- A patient's harness hooks onto a bar overhead. At each end of the bar two steel cheeks, 6 thick, hang side by side; this part keeps them apart where they are bolted on.
- Gap: 24, set by the sleeves that the hooks go round.
- Bar: 30 × 30, with two M6 threads in its end face, level, 8 either side of the centre. The screws pass through both cheeks.
- Load: 1,325 N down at one end, midway between the cheeks, if the patient hangs to one side.
- It is within reach and wiped daily; no sharp edges.
- 120 a year.

The block is squeezed between the cheeks, and the joint must not rock. A solid block gives the outer cheek the same 30 × 30 mm footing that the inner one has on the bar. Two loose sleeves on the screws would support it only along one level line.

It is sawn from 30 mm square 6061-T6 bar to 24 mm, the length of the hook sleeves, so the cheeks stay parallel when everything is tight. Two 6.6 mm holes, 16 mm apart, are drilled in a jig.

The load acts 18 mm from the bar's end: 24 N m. With the lower edge as fulcrum, 15 mm below the screws, that is 0.8 kN in each M6 screw. Anodising stands up to wiping, and tumbling breaks the edges.

The model, in CadQuery:

```python
"""Hanger block."""

import cadquery as cq

SIDES = (1, -1)
CLEAR = {3: 3.4, 4: 4.5, 5: 5.5, 6: 6.6, 8: 9, 10: 11, 12: 13.5, 16: 17.5}  # clearance holes by thread
SPREADER_BAR = 30
HARNESS_PIN = (14, 24)

HANGER_SCREWS = [(s * 8, 0) for s in SIDES]

result = (
    cq.Workplane("YZ")
    .rect(SPREADER_BAR, SPREADER_BAR)
    .extrude(HARNESS_PIN[1])
    .faces(">X")
    .workplane(origin=(0, 0, 0))
    .pushPoints(HANGER_SCREWS)
    .hole(CLEAR[6])
)
```
